Folding cloth covers protect the guides on top of the saw's side walls. Each cover needs a stiff frame at both ends, which holds the cloth and is fixed to a 4 mm steel end plate. One design should serve all eight ends of a machine, 480 a year.

Datum is the wall's top, at its middle. The cloth is an arch, open below, 250 mm wide outside and 112 mm high; its folds are 25 mm deep. Its legs slide on ledges level with the datum.

Frames on the moving ends pass over buffers that reach 85 mm high and over the guide, which reaches 79 mm to one side. The pull of the cloth is a few tens of newtons. Expect spray and slurry.

The frame has to back the cloth's full fold and still pass over the buffers. A band 25 mm wide does both. It leaves an opening 200 mm wide and 87 mm high, which clears the buffers by 2 mm at the top and the guide by 21 mm at the side. The legs end 2 mm above the ledges, so they don't scrape.

It is laser cut from 6 mm S235 and painted. The thickness is there for the thread: two M5 holes are tapped straight into the plate, so a screw through the end plate needs no nut behind the cloth.

The holes sit in the upper corners, 12.5 mm from both edges, where the band is widest. Two are enough for so light a pull. The shape is symmetrical, so the same piece fits either end of a cover and either wall.

CAD program (FreeCAD, mm):

```python
"""Wall bellows frame."""

import FreeCAD as App
import Part
from FreeCAD import Vector

SADDLE_W = 250
Y_BELLOWS_H = 112
Y_PLEAT = 25
BELLOWS_FRAME = 6


def row(count, step):
    return [(k - (count - 1) / 2) * step for k in range(count)]


Y_BELLOWS_SCREWS = [(x, Y_BELLOWS_H - Y_PLEAT / 2) for x in row(2, SADDLE_W - Y_PLEAT)]


def y_section(inset):
    half, top = SADDLE_W / 2 - inset, Y_BELLOWS_H - inset
    return [(-half, 2), (-half, top), (half, top), (half, 2)]


points = [Vector(x, y, -BELLOWS_FRAME / 2) for x, y in y_section(0) + y_section(Y_PLEAT)[::-1]]
frame = Part.Face(Part.makePolygon(points + points[:1])).extrude(Vector(0, 0, BELLOWS_FRAME))
for x, y in Y_BELLOWS_SCREWS:
    frame = frame.cut(Part.makeCylinder(2.5, BELLOWS_FRAME + 2, Vector(x, y, -BELLOWS_FRAME / 2 - 1)))

result = frame
Part.show(result)
```
